Slurry leaves a dredging head through the back of its hood and must be gathered toward a round hose connection. Thirty robots a year need one such passage each.

Origin at the brush's axis, v up, y to the left.

- Hood: a flat, upright back, 4 thick. Its opening is 142 wide, from v = −105 to −21, centred on y = 0.
- Hose connection: a flat plate that carries the hose's stub. It must face backward and 22.5 degrees upward, so that the hose can arch.
- Room on the hood: other parts start at y = ±89, below v = −115 and above v = 17.
- Flow: 80 m³/h with sand and stones up to 18 mm. Nothing may catch them.
- Pressure: up to 0.3 MPa from outside if the suction is blocked.
- It must be tight, and the way to the hose short.

A piece of rectangular tube already is this passage: four walls, with no welded corners for stones to wear. I use 150 × 100 tube with a 4 mm wall in 304. Its inside is 142 wide, the same as the opening, and with its centre at v = −59 its lower inner wall is level with the opening's lower edge. No ledge is left at the bottom to collect sand.

One end is sawn square for the hood. The other gets a mitre of 22.5 degrees, which turns the connection upward without a bend. The box is 26 long at its middle, 5 at the top and 47 at the bottom, about as short as that angle allows.

Both ends are welded to plates, so no wall spans more than 47 mm. At 0.3 MPa that gives about 0.5 × 0.3 × 47² / 4² = 21 MPa.

CAD program (FreeCAD, mm):

```python
"""Mouth box. It stands on the hood along z; its mitre looks up, toward x."""

import FreeCAD as App
import Part
from FreeCAD import Vector

TUBE_WALL = 4
MOUTH_ANGLE = 22.5
MOUTH_BOX = (100, 150)
MOUTH_L = 26


def rounded_box(w, h, length, radius):
    box = Part.makeBox(w, h, length, Vector(-w / 2, -h / 2, 0))
    upright = [e for e in box.Edges if e.BoundBox.ZLength > length / 2]
    return box.makeFillet(radius, upright)


def box_tube(w, h, length):
    outer = rounded_box(w, h, length, 1.5 * TUBE_WALL)
    inner = rounded_box(w - 2 * TUBE_WALL, h - 2 * TUBE_WALL, length, 0.5 * TUBE_WALL)
    return outer.cut(inner)


MITRE = App.Placement(Vector(0, 0, MOUTH_L), App.Rotation(Vector(0, 1, 0), MOUTH_ANGLE))

piece = box_tube(*MOUTH_BOX, 2 * MOUTH_L)

# everything above the mitre plane goes
size = 2 * max(MOUTH_BOX)
above = Part.makeBox(size, size, size, Vector(-size / 2, -size / 2, 0))
piece = piece.cut(above.transformed(MITRE.toMatrix()))

result = piece
Part.show(result)
```
